Your part carries the thrust of an electric cylinder, 1,500 N push or pull, from the piston to the rod end. Its inner end is z = 0, its outer end face z = 275.5 mm.

The piston has an M22 x 1 thread from z = 0 to 12, then a 25 mm pilot bore up to z = 20; a set screw comes through the pilot at z = 16. At the other end a rod end enters 20 mm deep: an 18.48 mm pilot for the first 7.5 mm, then M18 x 1. Neither joint may work loose, and both must be tightened with a spanner.

A ball screw of 12 mm with a 16.9 mm bush on its tip runs inside. Outside, a 25 mm plain bush slides between z = 35 and z = 259, and a wiper lip reaches z = 269. The hall is dusty. Make 500 a year.

The screw inside makes this a tube. I saw it from drawn C45, hone the bore to 17 mm for the tip bush, and grind the outside true to that bore. Hard chrome then gives the plain bush and the wiper a surface that stands dust. The rod is ground to 24.93 mm, and the chrome brings it to 25 f7.

The smallest section is the relief behind the M22 thread: 20.4 mm outside and 17 mm inside, about 100 mm². At 1,500 N that is 15 N/mm².

The outer end is bored 18.5 mm for 8 mm, then tapped M18 x 1. A set screw hole, M3, crosses the pilot 4 mm from the end, which keeps it outside the wiper's reach. A spotted dimple at z = 16 takes the piston's set screw. Spanner flats, 22 mm across, run from z = 22 to 32 and so stop 3 mm short of the plain bush at full travel.

CAD program (build123d, mm):

```python
"""Push rod."""

from build123d import *

OVERTRAVEL = 2
EDGE = 0.5  # chamfer of edges and lead-ins
MOTOR_L = 122
HOUSING_L = 55
BARREL_L = 317
KEYWAY_ANGLE = 45
BLOCK_T, RETAINER_T = 21, 8
BLOCK_SPIGOT_H = 3
NIP = 0.05  # a gap elsewhere in the cylinder; it cancels out of the rod's length
NUT_FLANGE_T = 10
NUT_BORE_L = 36
REAR_BUMPER_T = 5
ROD_D, ROD_PROUD, LOCK_DROP = 25, 4.5, 4
ROD_PLAY = 0.07  # 25 f7 once it is chromed
ROD_ID, FINE = 17, 1  # bore, and the pitch of the fine threads
ROD_THREAD_D, END_THREAD_D, END_PILOT_D = 22, 18, 18.5
PILOT_L, THREAD_L, RELIEF_W, RELIEF_DEPTH = 8, 12, 2, 0.8  # both joints of the push rod
ROD_TAP_L = PILOT_L + THREAD_L + 3 * FINE
DIMPLE_D = 2.5  # a set screw's seat, spotted through its tapped hole once the joint is tight
FLATS = 22
ROD_FLATS_Z, ROD_FLATS_L = 27, 10  # for a spanner; they stop short of the rod bush
MOUNT_T = 10
Z_RETAINER = MOTOR_L + HOUSING_L
Z_BLOCK = Z_RETAINER + RETAINER_T + NIP
Z_BARREL = Z_BLOCK + BLOCK_T
Z_NUT = Z_BARREL + BLOCK_SPIGOT_H + OVERTRAVEL + REAR_BUMPER_T
Z_PISTON = Z_NUT + NUT_FLANGE_T
Z_ROD = Z_PISTON + NUT_BORE_L
Z_MOUNT = Z_BARREL + BARREL_L
Z_FACE = Z_MOUNT + MOUNT_T
Z_ROD_END = Z_FACE + ROD_PROUD
ROD_L = Z_ROD_END - Z_ROD
UP = (Align.CENTER, Align.CENTER, Align.MIN)
DOWN = (Align.CENTER, Align.CENTER, Align.MAX)


def on_front(distance, z, x=0):
    """A place at that distance in front of the axis, facing outward."""
    return Location((x, -distance, z), (90, 0, 0))


def dimple():
    """A 90 degree spot in a face at z = 0."""
    with BuildPart(mode=Mode.PRIVATE) as spot:
        Cone(0, DIMPLE_D / 2, DIMPLE_D / 2, align=DOWN)
    return spot.part


seat = dimple()
with BuildPart() as rod:
    with Locations((0, 0, THREAD_L)):
        Cylinder((ROD_D - ROD_PLAY) / 2, ROD_L - THREAD_L, align=UP)
    chamfer(rod.edges().filter_by(GeomType.CIRCLE), EDGE)
    Cylinder(ROD_THREAD_D / 2 - RELIEF_DEPTH, THREAD_L, align=UP)
    Cylinder(ROD_THREAD_D / 2, THREAD_L - RELIEF_W, align=UP)
    chamfer(rod.edges().group_by(Axis.Z)[0], RELIEF_DEPTH)
    with Locations((0, 0, ROD_L)):
        CounterBoreHole(ROD_ID / 2, END_PILOT_D / 2, PILOT_L)
        Hole(END_THREAD_D / 2, ROD_TAP_L)
    with BuildSketch(Plane.XZ):
        with Locations((0, ROD_L - LOCK_DROP)):
            Circle(3 / 2)
    extrude(amount=ROD_D, mode=Mode.SUBTRACT)
    with Locations((0, FLATS, ROD_FLATS_Z), (0, -FLATS, ROD_FLATS_Z)):
        Box(ROD_D, FLATS, ROD_FLATS_L, mode=Mode.SUBTRACT)
    with Locations(Rot(Z=KEYWAY_ANGLE) * on_front((ROD_D - ROD_PLAY) / 2, THREAD_L + PILOT_L / 2)):
        add(seat, mode=Mode.SUBTRACT)

result = rod.part
```
